Cartons on a belt are steered by a bar of stainless steel 304, 8 mm thick and 40 mm high, that hangs on upright Ø12 mm rods and can be swung to a new lane. At each rod a joint piece is needed on the back of the bar. The rod turns in it during setting. For running, it is clamped between a collar of Ø22 mm above and an M12 nut, 21 mm over its corners, below. The rod's axis lies 12.5 mm behind the bar. Cartons may push the bar with 300 N, and it mustn't tip noticeably. No paint, since cartons and rods would rub it off. With six per machine, 720 are made a year.

The joint is a short bearing with two clamping faces, and a cube with a hole is enough. It is sawn from 25 mm square bar at a length of 25 mm, so the bar's own flats need no machining.

Its centre then lies 12.5 mm from the bar, as asked, with a full flat side to weld on. The top face carries the whole Ø22 mm collar and the lower one the whole nut.

The hole is 12.2 mm, drilled in a jig. With 0.2 mm of play over 25 mm, the guide can tip by less than half a degree before the nut is tightened, and still turns freely on the rod. At least 6.4 mm of metal remains round the hole, so 300 N is no concern.

Stainless steel 304 matches the bar, welds to it directly and needs no coating.

The model, in CadQuery:

```python
"""Guide lug."""

import cadquery as cq

HOOK_D = 12
LUG = (25, 25, 25)
LUG_PLAY = 0.2


def make_guide_lug():
    """About its eye."""
    return (
        cq.Workplane("XY")
        .box(*LUG, centered=(True, True, False))
        .faces(">Z")
        .workplane()
        .hole(HOOK_D + LUG_PLAY)
    )


result = make_guide_lug()
```
